Two of these pins hang from the underside of a 3 mm steel cam in an indoor switch, each fixed in a 6.2 mm hole, so 4,000 are needed a year. Measured down from the cam's underside, the first passes through an arm with an 8.1 mm bore from 8.4 to 11.4 mm, then freely through a slot, and pushes a moulded fork that lies between 17.5 and 27 mm. If the contacts stick, the arm pushes it with 100 N and the fork resists with 180 N; the cam supplies the difference. The second has to stand in the way of a 3 mm thick hook, 2.5 to 5.5 mm down, which keeps the cover shut. The first strikes the fork at speed, and neither may work loose.

One pin serves both places; the fork sets its length and the hook is content with less. It is 8 mm in diameter and 25 mm long, so it overlaps the fork by 7.5 mm.

The arm pushes at about 10 mm and the fork resists at about 21 mm. That leaves 180 × 21 − 100 × 10 = 2,800 N·mm, which runs back up the pin into the cam. The tail there is 6 mm in diameter, the weakest section, and sees 2,800 / 21.2 = 130 MPa. 23MnB4 leaves a good reserve for the blows, which are not calculated, and can still be peened cold.

The tail is turned 6.2 mm long. Of that, 3 mm matches the cam, and the rest is peened after fitting, with the 8 mm shoulder tight against the underside: 0.2 mm goes to fill the 6.2 mm hole and 3 mm makes a head 8.5 mm across and 1.5 mm high (85 mm³ / 28.3 mm²). The program draws the pin as it is after peening. The pin is turned from bar and zinc plated.

CAD program (OpenSCAD, mm):

```openscad
// Drive pin, drawn as fitted, with its head already peened.
// z = 0 is the cam's underside; the pin is drawn upside down, so +z points down in the switch.

$fn = 96;

PLATE = 3;
PIN = 8;
TAIL = 6;
PEEN = [8.5, 1.5];
DRIVE_PIN_L = 25;

// A round piece from z upward, each step as [diameter, length].
module turned(z, steps) {
    ends = [for (i = 0, e = z + steps[0][1];
                 i < len(steps);
                 i = i + 1, e = e + (i < len(steps) ? steps[i][1] : 0)) e];
    right = [for (i = [0 : len(steps) - 1])
                 each [[steps[i][0] / 2, ends[i] - steps[i][1]],
                       [steps[i][0] / 2, ends[i]]]];
    rotate_extrude()
        polygon([[0, z], each right, [0, ends[len(steps) - 1]]]);
}

STAKED = [PEEN, [TAIL, PLATE]];
DRIVE_PIN_STEPS = [each STAKED, [PIN, DRIVE_PIN_L]];

turned(-PLATE - PEEN[1], DRIVE_PIN_STEPS);
```
